The beam of a weight bench bends down at a knee and carries on as a removable rear beam. This part is the short length between knee and joint. Datum: the point where the two beam axes cross, with x running down the falling axis.

- At the knee it meets a 4 mm steel plate standing in the bisecting plane of the 31.5 degree bend. The main beam on the other side is 70 x 50 x 2 box tube.
- At x = 115 the rear beam, 70 x 50 outside, butts against it flush.
- A steel U on the rear beam, 65 wide and 45.5 high, web upward, slides in as far as x = 15. It carries M10 nuts under the top at x = 50 and 90, and at mid-height on both sides at x = 90.
- Bending moment: 810 Nm at the knee, 760 Nm at x = 50, 700 Nm at the joint.
- Damp garages; 3,000 a year.

The stub has to continue the main beam and swallow the U, so the same 70 x 50 x 2 box tube in S235 does both. Its inside of 66 x 46 leaves the U 0.5 mm at each side and 0.5 mm in height. That is less than the bead of the tube's weld seam, which can stand about 1 mm proud inside. So the tube must be ordered with the seam along the middle of a 70 mm side, and sawn and drilled with that side as the floor, where the bead lies between the U's flanges.

It is sawn square at x = 115 and mitred at 15.75 degrees, half the knee. The mitre starts 2.1 mm from the datum, to leave room for half the plate.

The bolt holes are 12 mm for M10, so that four bolts can find nuts welded to another piece. The two upright holes go through the top wall only. The floor, on which the U's flanges press under load, stays whole.

The weakest section is at the first top hole: 760 Nm over about 6,600 mm³ gives 115 MPa against 235. The stub is welded to the knee plate in a jig and powder coated with the frame.

CAD program (CadQuery, mm):

```python
"""Beam stub."""

import cadquery as cq
from math import cos, radians, tan

BEAM = (70, 50, 2)
CORNER = 3  # outside radius of box tube with walls up to 2
WIDE_HOLE = 12
KNEE = 31.5
STUB_L = 115
KNEE_T = 4  # a plate in the mitre keeps the walls from folding
KNEE_CUT = KNEE_T / 2 / cos(radians(KNEE / 2))
SPLICE_TOP, SPLICE_SIDE = (50, 90), 90

w, h, wall = BEAM


def bar(width, height, radius):
    """A rounded bar along X, overlong at the mitred end."""
    return (
        cq.Workplane("YZ", origin=(-h, 0, 0))
        .rect(width, height)
        .extrude(STUB_L + h)
        .edges("|X")
        .fillet(radius)
    )


# The mitre, drawn in the side view
lean = h * tan(radians(KNEE / 2))
mitre = (
    cq.Workplane("XZ")
    .polyline([(-2 * h, -h), (KNEE_CUT + lean, -h), (KNEE_CUT - lean, h), (-2 * h, h)])
    .close()
    .extrude(w, both=True)
)

# Holes in the upper wall only
top_holes = (
    cq.Workplane("XY")
    .pushPoints([(x, 0) for x in SPLICE_TOP])
    .circle(WIDE_HOLE / 2)
    .extrude(h)
)

# Hole right through along Y
side_hole = (
    cq.Workplane("XZ")
    .center(SPLICE_SIDE, 0)
    .circle(WIDE_HOLE / 2)
    .extrude(w, both=True)
)

result = (
    bar(w, h, CORNER)
    .cut(bar(w - 2 * wall, h - 2 * wall, CORNER - wall))
    .cut(mitre)
    .cut(top_holes)
    .cut(side_hole)
)
```
